We need the upper closure of a 100 mm square satellite shell. It carries the top panel and clamps the upper end of the electronics stack, which puts about 27 N on it sideways at launch.

Datum: shell axis, z from the wall tops, up positive. The walls' inner faces are 48.5 mm out. Ledges on the ±x walls are level with z 0; under them are tapped M3 bars, with screws at (±42.85, ±27). A panel clip and foot sit on each corner at z 1.5, with M3 screws at (±45, ±45). From 41.5 mm out to the corner, each foot has a lip outside 48.5 mm that comes down past the plate to z 0. The panel takes M2 screws at (±35, ±35).

Parts hang from the panel through this level. Keep clear x −37 to 6 for y −6 to 13; x −37 to −3.5 for y −23 to −6; x −30 to −3.5 for y −32 to −23; x −21 to −3.5 for y −41.5 to −32. Four 3.8 mm screw heads, at (11.5, ±33.5) and (16.5, ±33.5), reach down to z 0.7, and a thermometer hangs at (24, 8). As the panel is lowered, a boss deeper down passes at x −2.75, for y −12 to −9.

It is part of the electrical ground and must vent. Two a year.

The clips fix the upper face at z 1.5, so this is a 1.5 mm sheet: 5052-H32, laser cut, bent and chromated to conduct. Two a year would not repay a tool.

The plate lies on the wall tops and ledges. Two lips, 44 mm long, reach to 7 mm below its upper face. They stand 0.15 mm inside the ±y walls and centre it between them before the screws go in. The ledges are in the way on the other two sides, so there are no lips there.

Four countersunk M3 holes pull plate, ledge and bar together, with the heads flush under the panel. The panel's M2 screws go into clinched nuts in 4.2 mm holes.

One stepped bay follows the hanging parts, with 0.5 mm or more to spare along its sides once the panel is on. On the way down the boss has only about 0.25 mm, so the panel is held a little toward −x. A plain rectangle round all of them would cut away more of the plate. A border about 5 mm wide stays round the bay where windows come near it, and the rest is opened into spokes for mass and venting. The four screw heads and the thermometer stand in these windows.

The part in CadQuery (millimetres):

```python
"""Cover plate. Its bay takes what hangs under the top panel; a border is left round it.
Here z counts from the satellite's lower end: the brief's z 0 is WALL_TOP, at 105.5."""

import math

import cadquery as cq

HALF, HEIGHT, RAIL = 50, 113.5, 8.5  # CubeSat Design Specification, 1U
SHEET, BEND_R, SLIP = 1.5, 1.5, 0.15
FOOT_RISE = 6.5  # of a foot above its end plate
COVER_TOP = HEIGHT - FOOT_RISE
WALL_TOP = COVER_TOP - SHEET
INNER, RAIL_EDGE, CORNER_R = HALF - SHEET, HALF - RAIL, BEND_R + SHEET
FLANGE_FACE = INNER - SLIP
RELIEF = 1.5  # width of a bend relief
SPOKE = 5
WINDOW_R = 3
COVER_WINDOWS = 38
SCREW_HOLE = 3.2
SINK_D = 5.2
CLINCH_HOLE = 4.2
M3_CLEAR = 3.4
POST_X = 42.85  # PC/104; the cover's screws stand in line with the stack's posts
COVER_SCREW = (POST_X, 27)
LIP_HALF, LIP_DEPTH = 22, 7
COVER_BAY = [(-38, 14), (7, 14), (7, -7), (-2.5, -7), (-2.5, -42), (-22, -42), (-22, -32.5), (-31, -32.5), (-31, -24), (-38, -24)]
FOOT_SCREW = 45
CLIP_GAP = 0.2
PANEL_SCREW = 35


def turned(body, angle):
    """The body turned about the satellite's axis."""
    return body.rotate((0, 0, 0), (0, 0, 1), angle)


def span(u0, v0, u1, v1, r=0):
    """A rectangle between two corners, rounded by r, as thick as the plate."""
    sketch = cq.Sketch().rect(abs(u1 - u0), abs(v1 - v0))
    if r:
        sketch = sketch.vertices().fillet(r).reset()
    return cq.Workplane("XY", origin=((u0 + u1) / 2, (v0 + v1) / 2, WALL_TOP)).placeSketch(sketch).extrude(SHEET)


def spoked(u0, v0, u1, v1, kept=()):
    """The windows that leave a ring and eight spokes; the rectangles in kept stay whole."""
    cores = span(u0 + WINDOW_R, v0 + WINDOW_R, u1 - WINDOW_R, v1 - WINDOW_R)
    band = SPOKE / 2 + WINDOW_R
    for turn in range(0, 180, 45):
        cores = cores.cut(turned(span(-2 * HALF, -band, 2 * HALF, band), turn))
    for a, b, c, d in kept:
        cores = cores.cut(span(a - WINDOW_R, b - WINDOW_R, c + WINDOW_R, d + WINDOW_R))
    return cores.faces(">Z").wires().toPending().offset2D(WINDOW_R).extrude(-SHEET, combine=False)


def flange(face, level, u, depth, corner, t=SHEET, r=BEND_R):
    """A bend on the -y side with its flange, which hangs down by depth from the level z."""
    y, z = r + t - face, level - r - t  # the bend's axis
    diagonal = math.sqrt(0.5)
    return (
        cq.Workplane("YZ")
        .moveTo(y, level)
        .threePointArc((y - (r + t) * diagonal, z + (r + t) * diagonal), (-face, z))
        .lineTo(-face, level - depth)
        .lineTo(t - face, level - depth)
        .lineTo(t - face, z)
        .threePointArc((y - r * diagonal, z + r * diagonal), (y, level - t))
        .close()
        .extrude(u, both=True)
        .edges("|Y and <Z")
        .fillet(corner)
    )


def flange_room(face, u0, u1):
    """What a plate gives up on the -y side for a flange and its two reliefs."""
    room = span(u0, -HALF - 1, u1, CORNER_R - face)
    for u in (u0 - RELIEF, u1):
        room = room.union(span(u, -HALF - 2, u + RELIEF, CORNER_R + RELIEF - face, RELIEF / 2 - 0.01))
    return room


def end_plate():
    """An end plate: it reaches over the walls as far as the feet, whose lips take its corners."""
    reach = RAIL_EDGE - CLIP_GAP
    return (
        span(-FLANGE_FACE, -FLANGE_FACE, FLANGE_FACE, FLANGE_FACE, BEND_R)
        .union(span(-reach, -HALF, reach, HALF))
        .union(span(-HALF, -reach, HALF, reach))
    )


(right, top), (neck, step) = COVER_BAY[1], COVER_BAY[3]
border = [(-HALF, step - SPOKE, right + SPOKE, top + SPOKE), (-HALF, -HALF, neck + SPOKE, step)]
bay = cq.Workplane("XY", origin=(0, 0, WALL_TOP)).polyline(COVER_BAY).close().extrude(SHEET).edges("|Z").fillet(2)

cover = end_plate()
room = flange_room(FLANGE_FACE, -LIP_HALF, LIP_HALF)
for turn in (0, 180):
    cover = cover.cut(turned(room, turn))
cover = (
    cover.cut(spoked(-COVER_WINDOWS, -COVER_WINDOWS, COVER_WINDOWS, COVER_WINDOWS, kept=border))
    .cut(bay)
    .faces(">Z")
    .workplane(origin=(0, 0, COVER_TOP))
    .rarray(2 * FOOT_SCREW, 2 * FOOT_SCREW, 2, 2)
    .hole(M3_CLEAR)
    .faces(">Z")
    .workplane(origin=(0, 0, COVER_TOP))
    .rarray(2 * PANEL_SCREW, 2 * PANEL_SCREW, 2, 2)
    .hole(CLINCH_HOLE)
)
lip = flange(FLANGE_FACE, COVER_TOP, LIP_HALF, LIP_DEPTH, 1.5)
for turn in (0, 180):
    cover = cover.union(turned(lip, turn))
cover = (
    cover.faces(">Z")
    .workplane(origin=(0, 0, COVER_TOP))
    .rarray(2 * COVER_SCREW[0], 2 * COVER_SCREW[1], 2, 2)
    .cskHole(SCREW_HOLE, SINK_D, 90)
)

result = cover
```
